- A hollow link between the elbow and wrist of a 5 kg robot arm.
- Each neighbour ends in a Ø86 barrel with a Ø48 bore to centre this part. The two mating planes are 242 mm apart on one axis; the neighbours' barrels end 5 mm outside these planes.
- Each neighbour's flange is Ø68 and has four 3.05 mm holes, 4 mm deep, at 28 mm radius: 45°, 135°, 225° and 300° from one common line, clockwise as seen from outside each end of this part.
- A clamp band wedges the flanges together. On this part it bears on a 20° cone, with the rim 1.8 mm thick at Ø68 and a Ø62 neck. It reaches 4.5 mm over this part from each mating plane.
- Three cables pass through, with plugs about 13 mm wide.
- Bending: up to 286 N m in a hard stop.
- An air hose is strapped round the outside.
- IP65 at both ends, rough handling, 500 a year.

Bending governs this link, and cables need its middle, so it is a tube. A356, sand cast round one core, gives a hollow that follows the outside, with modest tooling for 500 a year. Both spigots are then turned and the dowel holes reamed.

The outside narrows from Ø86 at the ends to Ø63 at the waist, which saves mass and gives the hose strap a place to sit. The wall is 3.2 mm. At the waist the section modulus is 8,560 mm³, so 286 N m makes 33 MPa, low for this alloy.

Each end has a Ø48 spigot, 0.04 mm under size, with an O-ring groove. Its Ø40 bore lets the plugs through. Inside, the bore widens in a cone into the tube.

Dowels are pressed 4.5 mm into the coned flange. Their uneven spacing allows one position only. The finished casting is painted, with both machined ends masked, since paint would fill the spigots' 0.04 mm of play.

The model, in build123d:

```python
"""Forearm: a waisted tube with a spigot at each end.

Its axis is Z. The barrel runs from z = 0 to z = 232, and the mating planes lie at z = -5 and z = 237.
"""

import math
from bisect import bisect
from dataclasses import dataclass
from functools import cache
from build123d import *

class Sizes:
    """A set of named sizes."""

    def __init__(self, **sizes):
        vars(self).update(sizes)


FOREARM_WALL = 3.2
TUBE_END = 5
SEAM_GAP = 0.5
FLANK = 20
BAND_LIP = 1
SEAM_DOWELS = (45, 135, 225, 300)  # uneven, so that a link goes on one way only
LEAD_IN, EDGE = 0.5, 0.3
SLIP = 0.04
DOWEL_IN = 4.5
CORD = 1
SQUEEZE = 0.2
GLAND_W = 1.3
GLAND_BACK = 2.2
LEAD_ANGLE = 120


def family(**sizes):
    """The sizes of the joints at this link's ends, with the stations of their seams."""
    f = Sizes(**sizes)
    f.sleeve_z = 2 * f.split_z
    f.band_z = f.sleeve_z + SEAM_GAP
    f.ring_w = -f.sleeve_z - 2 * SEAM_GAP - 2 * BAND_LIP
    return f


SMALL = family(
    name="small", d=86, groove=83, split_z=-5, branch_z=61, branch_x=58, length=147, seam_z=100, seam_slope=0.75,
    skin=((43, 0), (43.8, 28), (44, 52), (43.6, 95), (42.9, 147)), blend=(9, 9),
    flange=68, flat_t=2.7, coned_t=1.8, neck=62, spigot=48, spigot_bore=40, ledge_z=-14, seam_pin=(3, 8), dowel_r=28, band_m=3, band_l=12, band_x=37.7,
    land=70, seal=80, mouth=78.5, seat_z=17, seat_to=24, pilot=66, mount_pcd=72, mount_screws=8, mount_m=3, mount_l=16, clamp_z=10.5,
    roller=(45, 61, 8), roller_grams=80, shoulder=50, clamp_t=4, plate_bore=42, hub_pcd=33, hub_angles=(0,), hub_m=5, hub_l=16, hub_seat=-3.5, hub_dowel_r=19,
    boss=30, boss_t=6, boss_pcd=22.5, boss_m=5, boss_l=16, boss_pin=(3, 10), boss_pin_r=11, boss_pin_in=2.5,
    bearing="6804", bearing_grams=18, shaft=(20, 32, 7), shaft_seal=26, shaft_bore=14, tube=(13, 9), tube_bearing=("6701", 12, 18, 4),
    brake=50, brake_pcd=43, brake_nm=0.6, brake_grams=140, lead_d=3, lane_r=37.5, flats=(0, LEAD_ANGLE), wave=1.8, board="Drive board", board_d=68, post=12, post_top=137.4)
FOREARM_L = 232
FOREARM_SKIN = ((43, 0), (40, 30), (34, 72), (31.5, 116))
DRILL_POINT = 140
FLIP = Rot(180, 0, 0)


@dataclass(frozen=True)
class Holes:
    """Equal holes. Each place is a mouth, with +Z out of the metal."""

    kind: str  # drill, tap, ream, or sink for a mouth alone
    places: tuple
    d: float
    depth: float
    through: bool = True
    counterbore: tuple = ()  # diameter, depth
    countersink: float = 0
    pitch: float = 0

    @property
    def drill_d(self):
        return {"tap": round(self.d - self.pitch, 2), "ream": round(self.d - 0.2, 1)}.get(self.kind, self.d)

    @property
    def drill_depth(self):
        """The full diameter of the drill reaches this deep."""
        return self.depth + {"tap": 2 * self.pitch, "ream": 0.6}.get(self.kind, 0) * (not self.through)

    def seats(self):
        """Where the heads of its screws bear."""
        return [place * Pos(0, 0, -self.counterbore[1] if self.counterbore else 0) for place in self.places]


def reamed(places, d, depth, through=False):
    return Holes("ream", tuple(places), d, depth, through)


def spot(r, angle, z=0):
    return Vector(r * math.cos(math.radians(angle)), r * math.sin(math.radians(angle)), z)


def bolt_circle(count, pcd, z, start=0, way=1):
    """Places on a circle about Z, facing +Z or -Z."""
    return [Pos(spot(pcd / 2, start + 360 * k / count, z)) * (FLIP if way < 0 else Pos()) for k in range(count)]


def chamfered(points):
    """Radius and height of an outline whose points are diameter, height and perhaps a chamfer."""
    flat, out = [Vector(p[0] / 2, p[1]) for p in points], []
    for k, (point, here) in enumerate(zip(points, flat)):
        sides = (flat[k - 1], flat[(k + 1) % len(flat)])
        out += [here + (side - here).normalized() * point[2] for side in sides] if len(point) > 2 else [here]
    return [(p.X, p.Y) for p in out]


def half_section(points, frame=Pos()):
    """The sketch of a turned shape, to be revolved about the frame's Z."""
    return Face(Wire.make_polygon([(r, 0, z) for r, z in chamfered(points)])).moved(frame)


def gland(cord):
    """Width and depth of an O-ring's groove."""
    return GLAND_W * cord, (1 - SQUEEZE) * cord


def hole_tool(h):
    """What one hole takes out of the metal, from a little above its mouth."""
    over = 2 if h.countersink or h.d >= 8 else 0.1
    if h.counterbore:
        side = [(h.counterbore[0], over), (h.counterbore[0], -h.counterbore[1]), (h.d, -h.counterbore[1])]
    elif h.countersink:
        side = [(h.countersink, over), (h.countersink, 0), (h.d, (h.d - h.countersink) / 2)]
    else:
        side = [(h.d, over)]
    point = h.drill_d / 2 / math.tan(math.radians(DRILL_POINT / 2))
    if h.through:
        side += [(h.d, -h.depth - 0.1), (0, -h.depth - 0.1)]
    elif h.kind == "sink":
        side += [(0, -h.countersink / 2)]
    elif h.kind == "drill":
        side += [(h.d, -h.depth), (0, -h.depth)]
    else:
        side += [(h.d, -h.depth), (h.drill_d, -h.depth), (h.drill_d, -h.drill_depth), (0, -h.drill_depth - point)]
    return Solid.revolve(half_section([(0, over), *side]), 360, Axis.Z)


def cut_holes(patterns):
    """Cuts each pattern of holes into the part that is being built."""
    for holes in patterns.values():
        with Locations(*holes.places):
            add(hole_tool(holes), mode=Mode.SUBTRACT)


def break_edge(d, frame):
    """Breaks the outer edge of a round end face. The frame lies on that face, with its Z into the metal."""
    along = Plane(frame)
    revolve(half_section([(d - 2 * EDGE, 0), (d + 1, 0), (d + 1, EDGE + 0.5)], frame), Axis(along.origin, along.z_dir), mode=Mode.SUBTRACT)


def flank_z(f, d):
    """The height of the coned flank at a diameter."""
    return round(f.split_z + f.coned_t + (f.flange - d) / 2 * math.tan(math.radians(FLANK)), 3)


def seam_dowels(f, z, way, frame=Pos()):
    return [frame * place for angle in SEAM_DOWELS for place in bolt_circle(1, 2 * f.dowel_r, z, angle, way)]


def rim_holes(f, frame=Pos(), name="seam"):
    return {f"{name} dowels": reamed(seam_dowels(f, f.split_z, -1, frame), f.seam_pin[0], DOWEL_IN)}


def spigot_gland(d, z):
    """The groove for an O-ring round a spigot."""
    width, depth = gland(CORD)
    outside, root, start, end = d - SLIP, d - 2 * depth, z - width / 2, z + width / 2
    return [(outside, start), (root, start), (root, end), (outside, end)]


def rim_gland(f):
    """Its O-ring seals a seam. No hole passes it"""
    return spigot_gland(f.spigot, f.split_z - GLAND_BACK)


def rim_end(f):
    """The spigot, the coned flange and the neck in which the tube ends"""
    return [(f.spigot - SLIP, f.band_z, LEAD_IN), *rim_gland(f), (f.spigot - SLIP, f.split_z), (f.flange, f.split_z),
            (f.flange, flank_z(f, f.flange)), (f.neck, flank_z(f, f.neck)), (f.neck, 0)]


def skin_curve(rows, wall=0):
    return Edge.make_spline([Vector(r - wall, 0, z) for r, z in rows])


@cache
def skin_table(rows):
    return skin_curve(rows).positions([k / 200 for k in range(201)])


def radius_at(rows, z):
    table = skin_table(rows)
    k = min(max(bisect([p.Z for p in table], z), 1), len(table) - 1)
    a, b = table[k - 1], table[k]
    return a.X + (b.X - a.X) * (z - a.Z) / (b.Z - a.Z)


def to_axis(*edges):
    """The sketch between a curve and the Z axis."""
    a, b = edges[0] @ 0, edges[-1] @ 1
    return Face(Wire([*edges, *Wire.make_polygon([b, (0, 0, b.Z), (0, 0, a.Z), a], close=False).edges()]))


def skin_between(rows, start, end, wall=0):
    """The sketch of a stretch of a barrel, or of the room inside its wall."""
    heights = [start + (end - start) * k / 12 for k in range(13)]
    return to_axis(skin_curve([(radius_at(rows, z), z) for z in heights], wall))


def waisted(rows, length):
    """Rows that run to the waist, carried on to the far end, and out to both seams."""
    half = ((rows[0][0], -SEAM_GAP / 2), *rows[1:])
    return (*half, *((r, length - z) for r, z in half[-2::-1]))


def spigot_outside(f):
    return [(0, f.band_z), *rim_end(f), (0, 0)]


def spigot_bore(f):
    """The bore through a tube's spigot, which widens into the tube"""
    return [(0, f.band_z - 1), (f.spigot_bore, f.band_z - 1), (f.spigot_bore, -1), (f.spigot + 4, 3), (f.neck, TUBE_END + 0.5), (0, TUBE_END + 0.5)]


def waisted_tube(name, f, skin, length, wall):
    return Sizes(name=name, family=f, rows=waisted(skin, length), length=length, wall=wall, ends=(Pos(), Pos(0, 0, length) * FLIP))


FOREARM_TUBE = waisted_tube("Forearm", SMALL, FOREARM_SKIN, FOREARM_L, FOREARM_WALL)


def tube_room(t):
    return skin_between(t.rows, TUBE_END, t.length - TUBE_END, t.wall)


def tube_holes(t):
    return {**rim_holes(t.family, t.ends[0], "near"), **rim_holes(t.family, t.ends[1], "far")}


t = FOREARM_TUBE

with BuildPart() as arm:
    revolve(skin_between(t.rows, 0, t.length), Axis.Z)
    revolve(tube_room(t), Axis.Z, mode=Mode.SUBTRACT)
    for end in t.ends:
        revolve(half_section(spigot_outside(t.family), end), Axis.Z)
        revolve(half_section(spigot_bore(t.family), end), Axis.Z, mode=Mode.SUBTRACT)
        break_edge(t.family.d, end)
    cut_holes(tube_holes(t))

result = arm.part
```
